In an electric cylinder, this part sits between the coupling housing and the barrel and holds the ball screw's support bearings. Take its housing-side face as datum. The housing has a 50 mm bore with at least 15 mm free, the barrel a 54 mm bore, and both are 68 mm square outside. Four M5 tie rods on a 49.5 mm square pass from one to the other. The bearings are a pair, Ø32 and 20 mm long together, starting 11 mm inside the housing. A ring Ø51 × 4 clamps them from the barrel's side with four M4 screws on a Ø39 circle. Midway between screws it has two Ø3 air holes, 22.5 mm either side of the axis. Behind the bearings a locknut turns, 24 mm across its corners. Thrust is 4 kN either way, and a hit on the end stop may press toward the housing with 11.5 kN. Air must pass through as the piston moves. 600 a year, for indoor use.

Bearing seat, housing spigot and barrel pilot must share one axis, or the screw runs out of line. All three are turned in one chucking from 6061-T6. The square outline and holes are milled afterwards, and the part is anodised.

The bearings reach into the housing, so a spigot 15 mm long carries them there, and the plate between the two neighbours is only 21 mm thick. A 4 mm shoulder with a Ø27 hole backs the outer rings. About 200 mm² bear, so even 11.5 kN gives 57 MPa.

The Ø32 seat ends 0.3 mm short of the bearings' front face. The clamp ring therefore presses on the bearings and not on the plate. A Ø51.3 recess takes the ring, and its M4 threads are 9.5 mm deep because they are in aluminium.

A pilot 2 mm high, 0.1 mm under the bore, centres the barrel. Two Ø3 holes, in line with those in the ring, let the air through.

The part in FreeCAD (millimetres):

```python
"""Bearing plate."""

import math
import FreeCAD as App
import Part
from FreeCAD import Vector

LEAD_IN = 0.5
LOCATING = 0.03  # off the spigot
PITCH = {3: 0.5, 4: 0.7, 5: 0.8, 6: 1.0, 8: 1.25, 10: 1.5}
TAP_DRILL = {3: 2.5, 4: 3.3, 5: 4.2, 6: 5.0, 8: 6.8, 10: 8.5}
CLEARANCE = {3: 3.4, 4: 4.5, 5: 5.5, 6: 6.6, 8: 9.0, 10: 11.0}
DRILL_POINT = 0.3  # in diameters
SECTION = 68
SECTION_CHAMFER = 4
TIE_ROD = 5
TIE_PITCH = 49.5
MOTOR_PILOT_D = 50
PLATE_T, SPIGOT_H, PILOT_H = 21, 15, 2
THRUST_D = 32
THRUST_W = 10
THRUST_SEAT = -11
THRUST_RELIEF_D = 27
THRUST_PROUD = 0.3  # so that the clamp ring bears on the outer rings
CLAMP_PCD = 39
CLAMP_SCREW = 4
CLAMP_TAP_DEPTH = 9.5
CLAMP_RECESS_D = 51.3
AIRWAY_D = 3
AIRWAYS = [(-22.5, 0), (22.5, 0)]
BARREL_BORE = 54
PILOT_PLAY = 0.1
TIE_HOLES = [(x * TIE_PITCH / 2, y * TIE_PITCH / 2) for x, y in ((1, 1), (-1, 1), (-1, -1), (1, -1))]


def turn(x, y, angle):
    """The point (x, y) turned about the origin."""
    a = math.radians(angle)
    return x * math.cos(a) - y * math.sin(a), x * math.sin(a) + y * math.cos(a)


def polar(d, angles):
    return [turn(d / 2, 0, a) for a in angles]


CLAMP_HOLES = polar(CLAMP_PCD, (45, 135, 225, 315))


def revolved(profile):
    """The solid of revolution about Z through (diameter, z) points."""
    points = [Vector(d / 2, 0, z) for d, z in profile]
    face = Part.Face(Part.makePolygon(points + points[:1]))
    return face.revolve(Vector(0, 0, 0), Vector(0, 0, 1), 360)


def drill_depth(size, depth):
    return depth + 3 * PITCH[size]


def blind_hole(d, depth):
    """A drilled hole down from the origin, with the drill's point."""
    return revolved([(0, 0), (0, -depth - DRILL_POINT * d), (d, -depth), (d, 0)])


def tapped_hole(size, depth):
    thread = Part.makeCylinder(size / 2, depth, Vector(0, 0, -depth))
    return thread.fuse(blind_hole(TAP_DRILL[size], drill_depth(size, depth)))


def through_hole(d, x, y):
    return Part.makeCylinder(d / 2, SPIGOT_H + PLATE_T + PILOT_H + 2, Vector(x, y, -SPIGOT_H - 1))


SQUARE = [turn(SECTION / 2, s * (SECTION / 2 - SECTION_CHAMFER), a) for a in range(0, 360, 90) for s in (-1, 1)]


def stepped_bore(steps):
    """A bore through (diameter, z) steps, from below to above, with a lead-in at the mouths."""
    (d0, z0), (d1, z1) = steps[0], steps[-1]
    return revolved([(0, z1), (0, z0), (d0 + 2 * LEAD_IN, z0), (d0, z0 + LEAD_IN),
                     *steps[1:-1], (d1, z1 - LEAD_IN), (d1 + 2 * LEAD_IN, z1)])


def spigot(d, z, height):
    end = z + height
    return revolved([(0, z), (d, z), (d, end - math.copysign(LEAD_IN, height)), (d - 2 * LEAD_IN, end), (0, end)])


CLAMP_SEAT = THRUST_SEAT + 2 * THRUST_W - THRUST_PROUD

corners = [Vector(x, y, 0) for x, y in SQUARE]
plate = Part.Face(Part.makePolygon(corners + corners[:1])).extrude(Vector(0, 0, PLATE_T))
plate = plate.makeChamfer(LEAD_IN, [e for e in plate.Edges if e.BoundBox.ZLength < 1])
plate = plate.fuse(spigot(MOTOR_PILOT_D - LOCATING, 0, -SPIGOT_H))
plate = plate.fuse(spigot(BARREL_BORE - PILOT_PLAY, PLATE_T, PILOT_H)).removeSplitter()
plate = plate.cut(stepped_bore([
    (THRUST_RELIEF_D, -SPIGOT_H), (THRUST_RELIEF_D, THRUST_SEAT), (THRUST_D, THRUST_SEAT),
    (THRUST_D, CLAMP_SEAT - LEAD_IN), (THRUST_D + 2 * LEAD_IN, CLAMP_SEAT),
    (CLAMP_RECESS_D, CLAMP_SEAT), (CLAMP_RECESS_D, PLATE_T + PILOT_H)]))
for x, y in TIE_HOLES:
    plate = plate.cut(through_hole(CLEARANCE[TIE_ROD], x, y))
for x, y in CLAMP_HOLES:
    plate = plate.cut(tapped_hole(CLAMP_SCREW, CLAMP_TAP_DEPTH).translated(Vector(x, y, CLAMP_SEAT)))
for x, y in AIRWAYS:
    plate = plate.cut(through_hole(AIRWAY_D, x, y))

result = plate.removeSplitter()
Part.show(result)
```
